The shoulder of a table-top robot arm turns on the waist and carries the upper arm's drive. Heights are from the foot's underside, other distances from the waist's axis.

- Waist reducer, below: 110 diameter, twelve M4 on 102, seat at height 198. Fixed parts reach height 184.7; a stop finger, 10 thick, reaches 190.5 at radius 62.5 to 69.5, and stands 105° from the rear, toward the right, with the waist at zero. Travel 170° each way.
- Arm reducer: level axis 30 forward, 338 high. Its 88.84 collar seats 58 to the right, with sixteen M4 on 77.
- Motor inside, 60 square and 114 long, 50 below that axis on a line 15° to the rear of plumb. Its plate has four M4 screws, 37 and 72 from that axis toward the motor and 39 to each side, 25 inside the reducer's wall.
- The upper arm's near face is 63 to the right. Its stop pin, 11 across, reaches in to 57.5, circles the axis at radius 70, and stands 70° up from the rear with the arm upright; the arm leans 80° back and 130° forward.
- A harness passes between both reducers. Its tube in the waist reducer, 27.9 across with a collar 56 across and 2.5 thick, is held in this part. Its earth wires need an M4 screw inside.
- Zero marks: a 3 mm gauge pin goes down into the pedestal at radius 79, 6° from the rear toward the right. The arm's hub, 63 in radius, has a 3 mm notch 45° below the rear with the arm upright.
- 157 N·m about either axis; 6.8 kN at the pin.
- Oil mist; 300 a year.

I need a hollow body that joins two reducers at right angles, hides a motor and can be opened. At 300 a year a sand casting in A356-T6 with one core does this without costly tools. The body is an oval shell with 4.5 mm walls, open on the left for motor and belt, with fourteen M3 threads round its rim for a cover. The motor stands 21 mm out of the rim, so the cover must be domed. A round neck blends into it with a 10 mm radius.

The drives hardly stress it: in the neck, a ring of about 68 and 60 mm radius, 157 N·m gives under 2 MPa. Casting and stiffness set the walls. The hardest load is a crash at a stop: 6.8 kN, about 13 mm out from the shell, bends the front lug, 18.6 mm across at its root, at about 140 MPa. As cast, A356 yields at about 80 MPa, so the casting must be heat-treated to T6, which yields at about 165.

The reducer's wall is 8 mm thick, with an 89 H7 seat 4 deep. Four cast posts rise from it to carry the motor plate, so no loose spacers are needed. Below, a 110 H7 pocket centres the waist reducer, over a 9 mm tapped floor. Two lugs, 18 across, meet the arm's pin 1° past its travel. A groove in the underside does the same for the waist, with a window through which the finger can be withdrawn.

CAD program (FreeCAD, mm):

```python
"""Shoulder."""

import FreeCAD as App
import Part
from FreeCAD import Vector
import math

SHOULDER_AHEAD, SHOULDER_HEIGHT = 30, 338
J2 = (-SHOULDER_AHEAD, SHOULDER_HEIGHT)
WAIST_RANGE = 170
ARM_BACK, ARM_FORWARD = 80, 130  # from upright
WALL = 4.5
DRAFT = 1.5
BLEND = 3
LEAD_IN = 0.5
PILOT_DEEP = 4
RIM = 4.5  # a cover's rim, to each side of the line of its screws
COVER_THREAD = 7.5
CLEARANCE = {3: 3.4, 4: 4.5, 5: 5.5, 8: 8.4, 10: 11}
PITCH = {3: 0.5, 4: 0.7, 5: 0.8, 6: 1, 8: 1.25, 10: 1.5}
ARM_BUMPER = 11
OVERRUN, STOP_GROOVE, STOP_CORNER, STOP_LUG = 1, 12, 2.5, 18
BUMPER_LONG = 5
MARK = 3
SIZE_25 = {"d": 110, "outer_circle": 102, "outer_count": 12, "pilot": 85, "inner_circle": 77, "inner_count": 16, "m": 4,
           "step": 12, "ring": 22, "bore": 29, "seal": 50, "wall": 8, "window": 60, "pad": 85, "cap": 4, "web": 9}
HOUSING_WALL = 2
HOUSING_FLANGE = 2
POST = 25
TUBE_COLLAR = 2.5
TUBE_PLAY = 0.1
SHOULDER_PLATE_POSTS, SHOULDER_PLATE_M = [(37, 39), (72, 39)], 4
RING_BOTTOM = 150
WAIST_STOP = [(65, 136), (84, 136), (84, 150), (91, 157), (91, 178), (84.5, 184.7), (69.5, 184.7), (69.5, 190.5), (62.5, 190.5), (62.5, 179.5), (77.2, 179.5), (77.2, 159.5), (65, 159.5)]
WAIST_STOP_R = 66
WAIST_STOP_AT = 105
WAIST_STOP_THICK = 10
WAIST_STOP_WINDOW = 16
OVAL = [(-79, 397), (-98, 371), (-103, 338), (-94, 298), (-78, 256), (-52, 218), (-5, 210),
        (39, 219), (60, 254), (54, 298), (36, 338), (14, 372), (-17, 398), (-49, 405)]
SHOULDER_RIM = -74
SHOULDER_BACK, SHOULDER_NAPE = [(0, 6.5, 1), (20, 5.5, 0.985), (38, 4, 0.955), (50, 2, 0.92), (56, -1, 0.89)], (10, 365)  # y, the oval's offset, and its scale about the nape
NECK, NECK_BLEND = [(74, 185.5), (74, 200), (71, 212), (68.5, 238), (56, 275), (44, 295)], 10  # radius, height
JOINT_FACE, SHOULDER_DRUM_R = 62, 51  # the face of shoulder and elbow toward the upper arm
SHOULDER_BELT, SHOULDER_EARTH_AT = 15, (94, 48)  # the belt's angle from plumb, and the earth screw's post in the motor plate's axes
SHOULDER_STOP_R, SHOULDER_STOP_AT, SHOULDER_MARK_AT = 70, 70, -45  # angles from the rear upward, with the arm upright
INDEX_X, INDEX_Z, INDEX_HALF = 87, 194, 12  # the lug and screw at the back of the neck
WAIST_MARK_R, WAIST_MARK_AT = 79, 6  # the gauge pin goes down through that lug into the pedestal
ARM_HUB_R = 63

X, Z = Vector(1, 0, 0), Vector(0, 0, 1)


def across(y):
    """The plane at y, facing -y, in which points are given as (x, z)."""
    return App.Placement(Vector(0, y, 0), App.Rotation(X, 90))


def closed(points, y):
    """A smooth closed line through points (x, z) of the plane at y, in two halves."""
    count = len(points)
    whole = Part.BSplineCurve()
    whole.interpolate(Points=[Vector(x, y, z) for x, z in points], PeriodicFlag=True, Parameters=[float(k) for k in range(count + 1)])
    whole.setNotPeriodic()
    edges = []
    for a, b in ((0, count // 2), (count // 2, count)):
        half = whole.copy()
        half.segment(a, b)
        edges.append(half.toShape())
    return Part.Wire(edges)


def grown(points, by):
    """The points of a counter-clockwise outline, moved outward."""
    ways = [Vector(b[1] - a[1], a[0] - b[0], 0).normalize() for a, b in zip(points[-1:] + points, points[1:] + points[:1])]
    return [(x + by * w.x, y + by * w.y) for (x, y), w in zip(points, ways)]


def ring_of(d, count, start=0, centre=(0, 0)):
    """Points of a bolt circle."""
    return [(centre[0] + d / 2 * math.cos(a), centre[1] + d / 2 * math.sin(a)) for a in (math.radians(start + 360 * k / count) for k in range(count))]


def drafted_block(outline, half, edge):
    """A block from y = -half to half with this side view, drafted both ways from y = 0 and rounded."""
    inset = half * math.tan(math.radians(DRAFT))
    ways = [Vector(b[1] - a[1], a[0] - b[0], 0).normalize() for a, b in zip(outline, outline[1:] + outline[:1])]
    small = []
    for (x, z), v, w in zip(outline, ways[-1:] + ways, ways):
        step = (v + w) * (inset / (1 + v.dot(w)))
        small.append((x - step.x, z - step.y))
    wires = [Part.makePolygon([Vector(x, y, z) for x, z in points + points[:1]]) for y, points in ((0, outline), (half, small))]
    side = Part.makeLoft(wires, True, True)
    side = side.makeFillet(edge, [e for e in side.Edges if e.CenterOfMass.y > 1])
    return side.fuse(side.mirror(Vector(0, 0, 0), Vector(0, 1, 0))).removeSplitter()


def rod(plane, at, d, start, end, end_d=None):
    """A cylinder or cone square to a plane, between two heights above it."""
    long = abs(end - start)
    solid = Part.makeCone(d / 2, end_d / 2, long) if end_d else Part.makeCylinder(d / 2, long)
    solid.Placement = plane * App.Placement(Vector(at[0], at[1], start), App.Rotation(X, 0 if end > start else 180))
    return solid


def turned(profile, plane=App.Placement()):
    """A solid of revolution about a plane's normal, from (radius, height) corners."""
    face = Part.Face(Part.makePolygon([Vector(r, 0, z) for r, z in profile + profile[:1]]))
    solid = face.revolve(Vector(0, 0, 0), Z, 360)
    solid.Placement = plane
    return solid


def raised(plane, height):
    """The plane at that height over another."""
    return plane * App.Placement(Vector(0, 0, height), App.Rotation())


def flipped(plane, height=0):
    """The plane at that height over another, facing the other way."""
    return plane * App.Placement(Vector(0, 0, height), App.Rotation(X, 180))


def mirrored(points):
    return [(x, side * y) for x, y in points for side in (1, -1)]


def tap_drill(m):
    return round(m - PITCH[m], 1)


def drill(plane, points, d, depth, kind="drill", above=0):
    """The cutters for these holes. Threads are plain, at the major diameter."""
    r, foot = d / 2, -depth
    profile = [(0, above), (r, above), (r, foot), (0, foot)]
    if kind == "tap":
        core, end = tap_drill(d) / 2, foot - 2 * PITCH[d]
        profile[3:] = [(core, foot), (core, end), (0, end - 0.36 * core)]
    elif kind == "ream":
        profile[3:] = [(r - 0.1, foot), (r - 0.1, foot - 1), (0, foot - 1 - 0.36 * r)]
    return [turned(profile, plane * App.Placement(Vector(p[0], p[1], 0), App.Rotation())) for p in points]


def bore(plane, steps):
    """The cutter for a stepped seat, with its lead-in, from (diameter, depth) steps."""
    mouth = steps[0][0] / 2
    profile, top = [(0, 1), (mouth + LEAD_IN, 1), (mouth + LEAD_IN, 0)], LEAD_IN
    for d, depth in steps:
        profile, top = profile + [(d / 2, -top), (d / 2, -depth)], depth
    return [turned(profile + [(0, -top)], plane)]


def polar(radius, angle, centre=(0, 0)):
    return ring_of(2 * radius, 1, angle, centre)[0]


def cut_slot(plane, ends, width, depth):
    """The cutter for a slot with round ends, between two points of a plane."""
    a, b = [Vector(p[0], p[1], 0) for p in ends]
    along = (b - a).normalize() * (width / 2)
    side = Vector(-along.y, along.x, 0)
    outline = [Part.LineSegment(a - side, b - side), Part.Arc(b - side, b + along, b + side),
               Part.LineSegment(b + side, a + side), Part.Arc(a + side, a - along, a - side)]
    slot = Part.Face(Part.Wire([c.toShape() for c in outline])).extrude(Vector(0, 0, -depth))
    slot.Placement = plane
    return [slot]


def arc_angle(length, radius):
    return math.degrees(length / radius)


def cut_groove(plane, radius, start, end, depth):
    """The cutter for the groove in which a stop runs, between its two end faces."""
    outer, inner = radius + STOP_GROOVE / 2, radius - STOP_GROOVE / 2
    point = lambda r, angle: Vector(*polar(r, angle), 0)
    track = Part.Wire([Part.makeCircle(outer, Vector(0, 0, 0), Z, start, end),
                       Part.makeLine(point(outer, end), point(inner, end)),
                       Part.makeCircle(inner, Vector(0, 0, 0), Z, start, end),
                       Part.makeLine(point(inner, start), point(outer, start))])
    groove = Part.Face(track).extrude(Vector(0, 0, -depth))
    groove = groove.makeFillet(STOP_CORNER, [e for e in groove.Edges if e.BoundBox.ZLength > depth / 2])
    groove.Placement = plane
    return [groove]


def far_side(y, at=(0, 0), turn=0):
    """The plane at y that faces +y, about the point (x, z). Its x is turned from +x toward -z."""
    return App.Placement(Vector(at[0], y, at[1]), App.Rotation(X, -90) * App.Rotation(Z, turn))


WALL_Y = JOINT_FACE - PILOT_DEEP - SIZE_25["wall"]
WAIST_DRIVE = App.Placement(Vector(0, 0, RING_BOTTOM), App.Rotation(Z, 180))
SHOULDER_DRIVE = far_side(WALL_Y, J2, 90 - SHOULDER_BELT)


def span(unit):
    """From the wall's inner face to the output link's seat."""
    return unit["wall"] + HOUSING_FLANGE + unit["step"] + unit["ring"] + unit["cap"]


WAIST_SEAT = flipped(WAIST_DRIVE, span(SIZE_25))


def shoulder_hull(inset, rim_y):
    """The shoulder's oval body, drafted from y = 0 to the cover's rim and rounded off behind."""
    widest, last = SHOULDER_BACK[0][1], SHOULDER_BACK[-1][0]
    front = Part.makeLoft([closed(grown(OVAL, widest + (RIM - widest) * y / SHOULDER_RIM - inset), y) for y in (rim_y, 0)], True, True)
    shrunk = lambda points, f: [tuple(n + (v - n) * f for v, n in zip(p, SHOULDER_NAPE)) for p in points]
    back = Part.makeLoft([closed(shrunk(grown(OVAL, out - inset), f), y * (last - inset) / last) for y, out, f in SHOULDER_BACK], True, False, False, 8)
    return front.fuse(back)


STOP_PAST = OVERRUN + arc_angle((ARM_BUMPER + STOP_LUG) / 2, SHOULDER_STOP_R)
SHOULDER_LUGS = [polar(SHOULDER_STOP_R, SHOULDER_STOP_AT + turn, J2) for turn in (ARM_FORWARD + STOP_PAST, -ARM_BACK - STOP_PAST)]


def shoulder_skin():
    hull = shoulder_hull(0, SHOULDER_RIM - 2 * NECK_BLEND)
    hull = hull.makeFillet(BLEND, max(hull.Faces, key=lambda f: f.CenterOfMass.y).Edges)

    points = [Vector(0, r, z) for r, z in NECK]
    flank = Part.BSplineCurve()
    flank.interpolate(points[1:])
    outline = Part.makePolygon([points[-1], Vector(0, 0, NECK[-1][1]), Vector(0, 0, NECK[0][1]), points[0], points[1]])
    neck = Part.Face(Part.Wire(outline.Edges + [flank.toShape()])).revolve(Vector(0, 0, 0), Z, 360)

    # the line where neck and hull meet is on no edge of either
    skin = hull.fuse(neck)
    old = Part.Compound(hull.Edges + neck.Edges)
    middle = lambda e: Part.Vertex(e.valueAt((e.FirstParameter + e.LastParameter) / 2))
    skin = skin.makeFillet(NECK_BLEND, [e for e in skin.Edges if old.distToShape(middle(e))[0] > 0.01])
    skin = skin.cut(Part.makeBox(400, 100, 400, Vector(-200, SHOULDER_RIM - 100, 100)))

    # the drum stands on the flat back of the hull
    xz, back_y = across(0), SHOULDER_BACK[-1][0]
    skin = skin.fuse(rod(xz, J2, 2 * SHOULDER_DRUM_R, -JOINT_FACE, 9 - JOINT_FACE, 2 * SHOULDER_DRUM_R + 1))
    foot = [e for e in skin.Edges
            if abs(e.BoundBox.YMin - back_y) < 0.01 and abs(e.BoundBox.YMax - back_y) < 0.01 and isinstance(e.Curve, Part.Circle)]
    skin = skin.makeFillet(BLEND - 1, foot)

    added = [rod(xz, p, STOP_LUG, -JOINT_FACE, -4, STOP_LUG + 2.2) for p in SHOULDER_LUGS]  # stop lugs
    added.append(rod(xz, polar(ARM_HUB_R - 2, SHOULDER_MARK_AT, J2), 12, -JOINT_FACE, 12 - JOINT_FACE, 13))  # the zero mark's boss
    index = drafted_block([(60, INDEX_Z - 20), (INDEX_X, INDEX_Z - 20), (INDEX_X, INDEX_Z + 7), (60, INDEX_Z + 13)], INDEX_HALF, 2)
    added.append(index.cut(Part.makeBox(60, 60, 40, Vector(50, -30, NECK[0][1] - 40))))
    for shape in added:
        skin = skin.fuse(shape)
    return skin.removeSplitter()


SHOULDER_POST_TOPS = flipped(SHOULDER_DRIVE, -POST)
NECK_FACE = flipped(App.Placement(), NECK[0][1])
WAIST_FREE = WAIST_RANGE + OVERRUN + arc_angle(WAIST_STOP_THICK / 2, min(r for r, _ in WAIST_STOP))


def wall_bosses(unit, drive, posts):
    """The faced pad under a reducer's screws, and the cast posts of its motor plate."""
    return [rod(drive, (0, 0), unit["pad"], 4, 0)] + [rod(drive, p, 13, 8, -POST, 11.5) for p in mirrored(posts)]


def shoulder_room():
    floor, ledge = WAIST_SEAT.Base.z + SIZE_25["web"], SHOULDER_RIM + 11
    room = shoulder_hull(WALL, ledge)
    room = room.fuse(turned([(0, floor), (57, floor), (60, floor + 3), (60, NECK[3][1]), (47, NECK[4][1]), (0, NECK[4][1])]))
    room = room.fuse(Part.makeLoft([closed(grown(OVAL, -RIM), y) for y in (SHOULDER_RIM - 8, ledge + 1)], True, True))
    earth_post = rod(SHOULDER_POST_TOPS, SHOULDER_EARTH_AT, 11.5, 0, -POST - 4, 13)
    return room.cut(wall_bosses(SIZE_25, SHOULDER_DRIVE, SHOULDER_PLATE_POSTS) + [earth_post])


def make_shoulder():
    unit = SIZE_25
    mouth = WAIST_SEAT.Base.z - NECK[0][1]
    collar_d = unit["seal"] + 6  # a cable tube's collar, which covers the lip seal
    tube_d = unit["bore"] - 1
    housing_d = unit["pilot"] + 2 * HOUSING_WALL  # the wall's seat for the collar of the housing on a reducer's pulley side
    cuts = [
        # pocket of the waist's reducer
        bore(raised(WAIST_SEAT, mouth), [(unit["d"], mouth), (collar_d + 1, mouth + TUBE_COLLAR + TUBE_PLAY), (tube_d, mouth + unit["web"] + 1)]),
        # seat of the shoulder's reducer
        bore(raised(SHOULDER_DRIVE, unit["wall"] + PILOT_DEEP), [(housing_d, PILOT_DEEP), (unit["window"], PILOT_DEEP + unit["wall"] + 3)]),
        # waist stop
        cut_groove(NECK_FACE, WAIST_STOP_R, -WAIST_STOP_AT - WAIST_FREE, -WAIST_STOP_AT + WAIST_FREE, BUMPER_LONG + 1),
        cut_slot(NECK_FACE, [polar(WAIST_STOP_R + out, -WAIST_STOP_AT) for out in (5, 16)], WAIST_STOP_WINDOW, BUMPER_LONG + 1),
        # zero mark of the shoulder
        cut_slot(far_side(JOINT_FACE, J2), [polar(r, -SHOULDER_MARK_AT) for r in (ARM_HUB_R - 4.5, ARM_HUB_R + 6)], MARK, MARK),
        # outer ring screws
        drill(WAIST_SEAT, ring_of(unit["outer_circle"], unit["outer_count"], 15), unit["m"], unit["web"] + 0.5),
        # rigid ring screws
        drill(raised(SHOULDER_DRIVE, unit["wall"]), ring_of(unit["inner_circle"], unit["inner_count"]), CLEARANCE[unit["m"]], unit["wall"] + 0.5),
        # motor plate screws
        drill(SHOULDER_POST_TOPS, mirrored(SHOULDER_PLATE_POSTS), SHOULDER_PLATE_M, 11, "tap"),
        # cover screws
        drill(across(SHOULDER_RIM), OVAL, 3, COVER_THREAD, "tap"),
        # earth screw
        drill(SHOULDER_POST_TOPS, [SHOULDER_EARTH_AT], 4, 7.5, "tap"),
        # index screw
        drill(App.Placement(Vector(INDEX_X, 0, 0), App.Rotation(Vector(1, 1, 1), 120)), [(0, INDEX_Z)], 6, 10, "tap", 0.5),
        # zero mark of axis 1
        drill(NECK_FACE, [polar(WAIST_MARK_R, -WAIST_MARK_AT)], MARK, INDEX_Z + 10 - NECK[0][1], "ream"),
    ]
    shoulder = shoulder_skin().cut(shoulder_room())
    for cutters in cuts:
        shoulder = shoulder.cut(cutters)
    return shoulder.removeSplitter()


result = make_shoulder()
Part.show(result)
```
